- Needed: 1,000 a year of a weight that lies on the base of a bench stand. The stand carries a hand-turned valve, and the weight helps it to resist tipping.
- Mass: 0.6 to 0.7 kg, kept as low as possible.
- Datum: the front face of the stand's riser, and the stand's centreline.
- The base is flat 3 mm steel, 175 mm wide, and ends 178 mm behind the datum with rear corners of 5 mm radius. The bend into the riser ends 5 mm behind the datum.
- The base has four 4.8 mm holes, 35 and 155 mm behind the datum and 67.5 mm either side of the centreline.
- Feet hold the base 5 mm off the bench.
- The top is wiped with ethanol, so nothing should stand up from it.
- It carries only its own weight.

Mass low down is the whole task, so a plain steel plate over nearly all of the base does it. At 163 x 175 x 3 mm, DC01 weighs 163 x 175 x 3 x 7.85 / 1,000,000 = 0.67 kg, and its centre lies only 1.5 mm above the base.

The plate starts 15 mm behind the datum, 10 mm clear of the bend. Its sides and rear edge lie flush with the base, and its rear corners repeat the 5 mm radius. It is laser-cut and powder coated, with no bends.

Four plain 4 mm holes match the base's pattern. They take flush-head clinch studs, which leave the top smooth to wipe. The holes have no countersink: a clinch stud holds by the metal that its head pushes aside, and a 90° seat, 6 mm across, would take that metal away, so the studs could turn or drop out. Keep the holes to 4.00 to 4.08 mm, and press the heads in flush from above before coating, with the threads masked. The M4 studs pass the 4.8 mm holes with 0.4 mm all round and take nuts underneath. A 10 mm stud ends 10 - 3 - 3 = 4 mm below the base, still 1 mm off the bench.

CAD program (FreeCAD, mm):

```python
"""Ballast plate."""

import FreeCAD as App
import Part
from FreeCAD import Vector

SHEET = 3
CORNER_R = 5
DEPTH = 178
WIDTH = 175
BALLAST_X, STUD_X, STUD_INSET = 15, (35, 155), 20
STUD_D = 4
STUDS = [(x, y) for x in STUD_X for y in (STUD_INSET - WIDTH / 2, WIDTH / 2 - STUD_INSET)]

plate = Part.makeBox(DEPTH - BALLAST_X, WIDTH, SHEET, Vector(BALLAST_X, -WIDTH / 2, 0))
corners = [
    e for e in plate.Edges
    if abs(e.CenterOfMass.x - DEPTH) < 1e-6 and abs(e.CenterOfMass.z - SHEET / 2) < 1e-6
]
plate = plate.makeFillet(CORNER_R, corners)

# plain holes, 4.00 to 4.08: the clinch studs' heads need the metal around them
for x, y in STUDS:
    plate = plate.cut(Part.makeCylinder(STUD_D / 2, SHEET, Vector(x, y, 0)))

result = plate
Part.show(result)
```
